- Holds a pump tube where it leaves the head, so that the rollers can't drag it through. One sits at each side: 200 a year.
- Tubes are 4 to 8 mm outside and run level. Heights are from the 8 mm tube's axis.
- Above the tube, a seat has its crown at +4.1; it is fixed while the cover is shut. Behind the crown it curves down at a radius of 4.1; in front it runs on flat and open, for loading.
- The jaw rises from below in a vertical slot, 6.4 along the tube by 8.2 across, with its floor at −13.
- It is driven by a stainless M3 × 0.5 stud that turns without rising. Its full thread runs from −13 to −4.8 and its tip ends at −4.4; the jaw must not turn with it.
- Needed travel: 4.8 mm, set by finger for each tube size.
- Leaked liquid may reach it.

The jaw is a small nut with a saddle on top. It gets adjusted for every tube size, and an M3 thread in plastic would wear, so I mill it from 6061-T6 and tap it. Leaked liquid can corrode bare aluminium against the stainless stud and seize the thread, so the stud goes in with waterproof grease. Any that comes up through the hole is wiped off the saddle, or the tube could slip.

The block is 6 × 7.8 mm with 0.2 mm of play a side: it slides freely, and the slot's flat walls stop it from turning. It is 9.8 tall, from the slot's floor at −13 to −3.2.

The saddle has a 4.5 mm radius and its bottom lies at −3.8. That leaves 7.9 mm under the fixed seat, a light grip on an 8 mm tube, and 3.1 mm after the full travel, which holds a 4 mm tube. The stud's tip stays 0.6 mm below the saddle, so it never touches the tube. With the jaw fully raised, 3.4 mm of full thread still engages, more than one diameter.

The part in build123d (millimetres):

```python
"""Clamp jaw."""

from build123d import *

SIDES = (-1, 1)
TUBE_D = 8
CLAMP_SIZE = (6, 7.8)
CLAMP_Z = (-13, -3.2)


def both(span, side):
    return tuple(side * v for v in span)


def boss(d, x, y, z, mode=Mode.ADD):
    """A cylinder along the one axis that is given two values."""
    axis = [isinstance(v, tuple) for v in (x, y, z)].index(True)
    span = (x, y, z)[axis]
    with Locations(tuple(sum(v) / 2 if v is span else v for v in (x, y, z))):
        Cylinder(d / 2, abs(span[1] - span[0]), rotation=((0, 90, 0), (90, 0, 0), (0, 0, 0))[axis], mode=mode)


def bore(d, x, y, z):
    boss(d, x, y, z, Mode.SUBTRACT)


def across(sketch, span, mode=Mode.ADD):
    """Extrudes a side view (y, z) between two values of x."""
    extrude(Plane.YZ.offset(min(span)) * sketch, abs(span[1] - span[0]), dir=(1, 0, 0), mode=mode)


def clamp_profile():
    with BuildSketch() as profile:
        with Locations((0, sum(CLAMP_Z) / 2)):
            RectangleRounded(CLAMP_SIZE[1], CLAMP_Z[1] - CLAMP_Z[0], 0.4)
        with Locations((0, 0.7)):
            Circle(TUBE_D / 2 + 0.5, mode=Mode.SUBTRACT)
    return profile.sketch


with BuildPart() as jaw:
    across(clamp_profile(), both(SIDES, CLAMP_SIZE[0] / 2))
    bore(3, 0, 0, CLAMP_Z)  # tapped M3; the stainless stud goes in with waterproof grease

result = jaw.part
```
